On one end of a flight bar, a cross head with two lifting pins stands above the bar. This part is the column between the bar's foot plate and that head. One per bar, 12 a year.

From the top of the foot plate, 200 × 110 mm:
- The head's underside is 175 mm up. The head is a bar 60 mm square and 330 mm long, lying along the line and centred over the column.
- A rib, 10 mm thick and 120 mm high, is welded to the outer side.
- The pins are 130 mm either side of the column's centre. Their load acts 90 mm inward of it.

Half the payload, 2.45 kN, can rest on one pin alone when the load rocks. The foot plate, head and rib are aluminium, welded to it, and wetted by acid.

With all the load on one pin, the column bends two ways at once: 2.45 kN × 90 mm = 221 Nm and 2.45 kN × 130 mm = 319 Nm. A solid 60 mm square bar has a section modulus of 36,000 mm³, so the corner stress is 6 + 9 = 15 MPa. That is far below what welded 6061 bears beside its seams.

The 60 mm side matches the cross head, so their faces run flush. It also leaves 25 mm of foot plate at the front and rear for the weld.

Being solid, it has no hollow where acid could collect. The block is sawn square to 175 mm with no holes, and stays bare like the aluminium around it, so no second metal meets it in the wet.

The model, in CadQuery:

```python
"""Short upright."""

import cadquery as cq

BAR_H = 80
BAR_Z = 2175
BAR_GAP = 20
BAR_TOP = BAR_Z + BAR_GAP / 2 + BAR_H
UPRIGHT = 60
FOOT_T = 10
UPRIGHT_Z = BAR_TOP + FOOT_T
BAR_PIN_Z = 2480
UPRIGHT_H = BAR_PIN_Z + UPRIGHT / 2 - UPRIGHT_Z

piece = cq.Workplane("XY").box(
    UPRIGHT, UPRIGHT, UPRIGHT_H - UPRIGHT, centered=(True, True, False)
)

result = piece
```
